Two power cables, each 26 mm thick, come up into an indoor electrical cabinet through a window in its floor, and this part closes the window and holds their glands. The window measures 186 x 76 mm; about its middle, the floor has six M5 nuts in two rows 100 mm apart, three to a row at 105 mm pitch, and the part lies on top. Each M40 gland hangs below with a hexagon 61 mm across corners and a thread 14 mm long, on which a locknut 9.5 mm high and 58 mm across corners is tightened from above with a spanner; the part bears the cables' pull during fitting, and 600 are needed a year.

This can stay a flat plate, since the floor around the window supports it on all sides. I cut it by laser from 2 mm galvanised DX51D, which needs no coating of its own indoors. With 14 - 2 = 12 mm of gland thread above the plate, the 9.5 mm locknut engages fully.

The outline is 230 x 120 mm with 5 mm corners. It laps the window by 22 mm all round and leaves 10 mm from each screw's centre to the edge. Six 5.5 mm holes pass the M5 screws.

The two gland holes are 40.3 mm wide, so the M40 thread slips through without play that matters. Their pitch is a compromise. At 110 mm the hexagons below reach 55 + 30.6 = 85.6 mm from the middle and clear the window's end at 93 mm by about 7 mm, while 110 - 58 = 52 mm remains between the locknuts for the spanner.

CAD program (CadQuery, mm):

```python
"""Gland plate."""

import cadquery as cq

GLAND_PLATE_W = 230
GLAND_PLATE_D = 120
GLAND_PLATE_T = 2
GLAND_SCREW_PITCH = (105, 100)
GLAND_HOLE = 40.3
GLAND_PITCH = 110
CLEAR = {2.5: 2.9, 3: 3.4, 4: 4.5, 5: 5.5, 6: 6.6, 8: 9}


result = (
    cq.Workplane("XY")
    .box(GLAND_PLATE_W, GLAND_PLATE_D, GLAND_PLATE_T, centered=(True, True, False))
    .edges("|Z")
    .fillet(5)
    .faces(">Z")
    .workplane(origin=(0, 0, 0))
    .rarray(GLAND_PITCH, 1, 2, 1)
    .hole(GLAND_HOLE)
    .faces(">Z")
    .workplane(origin=(0, 0, 0))
    .rarray(*GLAND_SCREW_PITCH, 3, 2)
    .hole(CLEAR[5])
)
```
